Fixed fins steady an underwater vehicle on its course. This one stands radially on the tail cone at 45 degrees; each vehicle has four.

- The cone is 7.94 mm aluminium with a half angle of 15.75 degrees. Its radius is 207 mm at station −1140, and it narrows aft.
- The cone is straight from station −1045 to −1517, just ahead of its end. The fin's root must stay within that length.
- Side area: at least 0.06 m².
- Water speed up to 2.6 m/s. In the worst case the flow comes square from the side.
- Lines and hands pass over it on deck, so it must have no sharp outer corners.
- Salt water, 100 m deep.
- 100 a year.

A flat plate is enough at 2.6 m/s. The root follows the cone's slope from station −1138 to −1510, and the outer edge lies parallel to the vehicle's axis at radius 360 mm. That gives 0.066 m². The front edge is swept back, so that lines slide off, and the outer corners are rounded to 25 and 15 mm.

Square to the flow, the load is 0.5 × 1,025 × 2.6² × 1.2 × 0.066 = 274 N. Even if it acted 124 mm from the root, half the fin's greatest height, it would bend the root with 34 N m. A section of 386 × 6.35 mm then sees 13 MPa, which weld-softened 5052 carries easily.

I laser-cut the fin from 6.35 mm plate and weld it to the cone along the whole root. The blank needs no bending or machining, and one shape serves all four places.

The model, in OpenSCAD:

```openscad
// Fin.

$fn = 96;

FIN_T = 6.35;
CONE_ANGLE = 15.75;
CONE_POINT = [207, -1140];
FIN_ROOT = -1138;
FIN_TIP = -1265;
FIN_EDGE = -1510;
FIN_R = 360;
TIP_FILLET = 25;
EDGE_FILLET = 15;

function cone_r(x) = CONE_POINT[0] + (x - CONE_POINT[1]) * tan(CONE_ANGLE);

// Points on an arc, both ends included
function arc(centre, r, from, to) =
    let (steps = ceil($fn * (to - from) / 360))
    [for (k = [0 : steps])
        let (a = from + (to - from) * k / steps)
        centre + r * [cos(a), sin(a)]];

module fin_outline(tip, r) {
    // Direction that the sloping end of the fin faces
    facing = atan2(FIN_ROOT - tip, r - cone_r(FIN_ROOT));
    corner = 90 + facing;

    polygon(concat(
        [[FIN_EDGE, cone_r(FIN_EDGE)], [FIN_ROOT, cone_r(FIN_ROOT)]],
        arc([tip - TIP_FILLET / tan(corner / 2), r - TIP_FILLET], TIP_FILLET, facing, 90),
        arc([FIN_EDGE + EDGE_FILLET, r - EDGE_FILLET], EDGE_FILLET, 90, 180)
    ));
}

module fin() {
    linear_extrude(height = FIN_T, center = true)
        fin_outline(FIN_TIP, FIN_R);
}

fin();
```
